Children must not reach the AA cell of this toy without a screwdriver, nor lose the screw. The lid closes a case 28 mm wide and 66 mm long with 1.3 mm walls; measured from the case's foot, midline and rim, a raised wall 64.7 mm up has two slots, 4.6 x 1.5 mm, at ±4.5 mm, starting 2.45 mm above the rim, and the screw boss is 12.5 mm up and 9.8 mm to the left. The screw has a 4.4 mm head, a 1.6 mm neck under it and a 2.3 mm thread at its end. The cell bulges 2.1 mm over the rim, and a 3 mm square switch knob, 4.4 mm up, slides 3 mm sideways and ends 7.9 mm above the rim, where a finger must reach it. 100,000 a year.

Two hooks and one screw hold the lid. Tabs 4 mm wide and 1.2 mm thick enter the slots, and the lid comes off by sliding 1.4 mm toward the foot and lifting.

The screw stays because its hole is 1.9 mm: smaller than the thread, larger than the neck. The thread is cut through it once, and then the neck turns freely.

The roof stands 5 mm above the rim, slopes at both sides, and leaves 2.9 mm of the knob for a finger. The knob's opening is 7 mm across for its travel and 5.1 mm along the lid, so the lid can slide without catching it.

It is moulded in ABS with 1.3 mm walls, parted on the rim. Lips inside the case's walls keep it from shifting sideways, and two ribs stop 0.4 mm short of the cell, so it can't jump out of its contacts.

CAD program (CadQuery, mm):

```python
"""Battery lid. x runs across from the midline, y up and z out of the case; the case's foot lies at y = 55.5 and its rim at z = 15.5."""

import cadquery as cq

DRAFT = 1
PLAY, FIT = 0.1, 0.3  # one moulding tolerance, and the play on the diameter of pegs and seats
LEAD_IN = 0.3
HEAD_BORE_D = 4.8
PLATE_T = 2
RIB_T = 1.2
CASE_W, CASE_FOOT, CASE_TOP, CASE_RIM, CASE_WALL = 28, 55.5, 121.5, 15.5, 1.3
LID_BACK, LID_FLAT_W = 20.5, 16
CASE_FLOOR = PLATE_T + CASE_WALL
LID_SCREW, LID_TAB_Y, LID_TAB_W = (-9.8, 68), 4.5, 4
LID_TAB_BACK, LID_TAB_T = 18.1, 1.2
LID_HOLE_D = 1.9
LID_SEAT = CASE_RIM + CASE_WALL
CELL_D = 14.3
CELL_BACK = CASE_FLOOR + CELL_D / 2
CRADLE = (78, 110)
SWITCH_Z = 59.9
SWITCH_TRAVEL = 3
SWITCH_KNOB = 3


def drafting_plane(x, y, z0, z1):
    """A workplane at z0 that faces z1."""
    return cq.Workplane(cq.Plane((x, y, z0), (1, 0, 0), (0, 0, z1 - z0)))


def post(spot, d, z0, z1):
    """Round boss, d across at z0; it narrows by the draft."""
    return drafting_plane(*spot, z0, z1).circle(d / 2).extrude(abs(z1 - z0), taper=DRAFT)


def block(span, z0, z1):
    """Wall or rib over the span (x0, x1, y0, y1) at z0; it narrows by the draft."""
    x0, x1, y0, y1 = span
    return (
        drafting_plane((x0 + x1) / 2, (y0 + y1) / 2, z0, z1)
        .rect(x1 - x0, y1 - y0)
        .extrude(abs(z1 - z0), taper=DRAFT)
    )


def pair(x, y):
    return [(-x, y), (x, y)]


def pair_of_spans(x0, x1, y0, y1):
    return [(-x1, -x0, y0, y1), (x0, x1, y0, y1)]


def symmetric(half):
    """The closed outline of which the right half is given."""
    return [*half, *[(-x, y) for x, y in reversed(half) if x]]


def roof(wall=0.0):
    """A long bar of the lid's section; with a wall, that of the room under it."""
    half = CASE_W / 2 - wall
    outline = symmetric([
        (half, CASE_RIM),
        (half - 0.02, CASE_RIM + 0.8 - 0.45 * wall),
        (LID_FLAT_W / 2 - 0.32 * wall, LID_BACK - wall),
    ])
    return cq.Workplane("XZ").polyline(outline).close().extrude(2 * CASE_TOP, both=True)


def lid_room(top):
    return block((-CASE_W, CASE_W, CASE_FOOT + CASE_WALL, top), CASE_RIM, LID_BACK).intersect(roof(CASE_WALL))


half, top, inside = CASE_W / 2, CASE_TOP - CASE_WALL - FIT, LID_BACK - CASE_WALL

lid = (
    block((-CASE_W, CASE_W, CASE_FOOT, top), CASE_RIM, LID_BACK)
    .intersect(roof())
    .cut(lid_room(top + 5))
)

# lips inside the case's walls, ribs over the cell, and the two tabs
for span in pair_of_spans(half - CASE_WALL - 1.4, half - CASE_WALL - 2 * PLAY, *CRADLE):
    lid = lid.union(block(span, CASE_RIM + 1.5, CASE_RIM - 1.3))
for y in CRADLE:
    lid = lid.union(block((-4, 4, y - RIB_T / 2, y + RIB_T / 2), inside, CELL_BACK + CELL_D / 2 + FIT + PLAY))
tabs = (
    cq.Workplane("XY", origin=(0, 0, LID_TAB_BACK))
    .pushPoints(pair(LID_TAB_Y, top - 3))
    .box(LID_TAB_W, 3 + FIT + CASE_WALL - PLAY, LID_TAB_T, centered=(True, False, False))
)
lid = lid.union(tabs)

# sunk seat of the screw
seat = post(LID_SCREW, 7.2, LID_BACK, CASE_RIM).intersect(roof())
screw_hole = (
    cq.Workplane("XZ", origin=(*LID_SCREW, 0))
    .polyline([
        (0, LID_SEAT),
        (LID_HOLE_D / 2 + LEAD_IN, LID_SEAT),
        (LID_HOLE_D / 2, LID_SEAT - LEAD_IN),
        (LID_HOLE_D / 2, CASE_RIM),
        (0, CASE_RIM),
    ])
    .close()
    .revolve(360, (0, 0), (0, 1))
)
lid = (
    lid.union(seat)
    .cut(post(LID_SCREW, HEAD_BORE_D + PLAY, LID_BACK, LID_SEAT))
    .cut(screw_hole)
)

# slot for the switch's knob, long enough to unhook the lid
slot = (
    cq.Workplane("XY", origin=(0, SWITCH_Z + CASE_WALL / 2, inside))
    .box(
        SWITCH_KNOB + SWITCH_TRAVEL + 1,
        SWITCH_KNOB + CASE_WALL + 0.8,
        CASE_WALL,
        centered=(True, True, False),
    )
    .edges("|Z")
    .fillet(0.5)
)
lid = lid.cut(slot)

result = lid
```
